Needed: 2,000 a year of the lever for a valve handle, which is pulled 4.5 mm to unlock and then swung. From the turning axis, it slides in a hub whose cross bore is 14 mm wide from the lock's side to 5 mm past the axis and 10 mm from there on, with a spring of 13.6 mm outside and 11.4 mm inside diameter on that step, 17.5 mm long when free and 11.5 mm when the lever is locked. Round the hub is a fixed sleeve of 25 mm bore and 3 mm wall with 6 mm lock holes; on the other side a knob with an M8 thread 17 mm deep starts at 112.5 mm. A hand may put 200 N on the knob at 124.5 mm while the rod lies against a stop about 13 mm from the axis.

At the stop the hand's load bends the rod with 200 x 111.5 = 22 N m. In a 9.9 mm shank that is about 230 MPa, so annealed 304 would bend for good. I turn it from cold-drawn 304 with a yield of 500 MPa and never anneal it.

The tip is 5.7 mm across and reaches 16 mm, right through the sleeve's wall. Pulled 4.5 mm, it clears the bore by 0.9 mm. Its end is rounded 1.5 mm to find the hole.

A 13.9 mm collar keeps the rod captive and takes the spring's push. Behind it an 11 mm diameter guides the spring from inside and ends 0.5 mm past the axis. It meets the hub's step after exactly 4.5 mm, before the spring can go solid.

The knob seats on a shoulder at 112.5 mm, with a 6.2 mm relief and 12.5 mm of M8 beyond it. Bending in the relief stays near 100 MPa.

The model, in FreeCAD:

```python
"""Pull rod. Lock tip up; z = 0 lies on the turning axis when it is locked."""

import math

import FreeCAD as App
import Part
from FreeCAD import Vector

EDGE = 0.3  # broken edges
ROOT_R = 0.4  # turned shoulders
PLAY = 0.1
HOUSING_BORE = 25
ROD_HOLE = 10
LOCK_HOLE = 6
CAVITY_D, CAVITY_FLOOR = 14, -5  # the rest of the cross bore guides the rod
ROD_D, TIP_D = ROD_HOLE - PLAY, LOCK_HOLE - 3 * PLAY
TIP_Z, TIP_R = 16, 1.5
PULL = 4.5
COLLAR_D, COLLAR_BACK = CAVITY_D - PLAY, 6.5
COLLAR_Z = math.sqrt((HOUSING_BORE / 2) ** 2 - (COLLAR_D / 2 - EDGE) ** 2)  # rests on the housing's bore
GUIDE_D, GUIDE_END = 11, CAVITY_FLOOR + PULL  # guides the spring and ends the pull
THREAD_D = 8
THREAD_L = 15
THREAD_LEAD = 1
RELIEF_D, RELIEF_W = 6.2, 2.5
LEVER = 124.5
INSERT_Z = 12
ROD_SHOULDER = INSERT_Z - LEVER


def arc(centre_x, centre_z, radius, *angles):
    """An arc in the XZ plane through the points at three angles."""
    points = [Vector(centre_x + radius * math.cos(math.radians(a)), 0, centre_z + radius * math.sin(math.radians(a)))
              for a in angles]
    return Part.Arc(*points).toShape()


tip, collar, guide, shank, thread, relief = (d / 2 for d in (TIP_D, COLLAR_D, GUIDE_D, ROD_D, THREAD_D, RELIEF_D))
end = ROD_SHOULDER - THREAD_L  # its centre hole is left out
outline = Part.makePolygon([Vector(x, 0, z) for x, z in (
    (tip - TIP_R, TIP_Z), (0, TIP_Z), (0, end),
    (thread - THREAD_LEAD, end), (thread, end + THREAD_LEAD),
    (thread, ROD_SHOULDER - RELIEF_W), (relief, ROD_SHOULDER - RELIEF_W),
    (relief, ROD_SHOULDER), (shank, ROD_SHOULDER), (shank, GUIDE_END), (guide, GUIDE_END), (guide, COLLAR_BACK),
    (collar - EDGE, COLLAR_BACK), (collar, COLLAR_BACK + EDGE),
    (collar, COLLAR_Z - EDGE), (collar - EDGE, COLLAR_Z),
    (tip + ROOT_R, COLLAR_Z))])
root = arc(tip + ROOT_R, COLLAR_Z + ROOT_R, ROOT_R, 270, 225, 180)
side = Part.makeLine(Vector(tip, 0, COLLAR_Z + ROOT_R), Vector(tip, 0, TIP_Z - TIP_R))
nose = arc(tip - TIP_R, TIP_Z - TIP_R, TIP_R, 0, 45, 90)
section = Part.Face(Part.Wire(outline.Edges + [root, side, nose]))
rod = section.revolve(Vector(0, 0, 0), Vector(0, 0, 1), 360)

result = rod
Part.show(result)
```
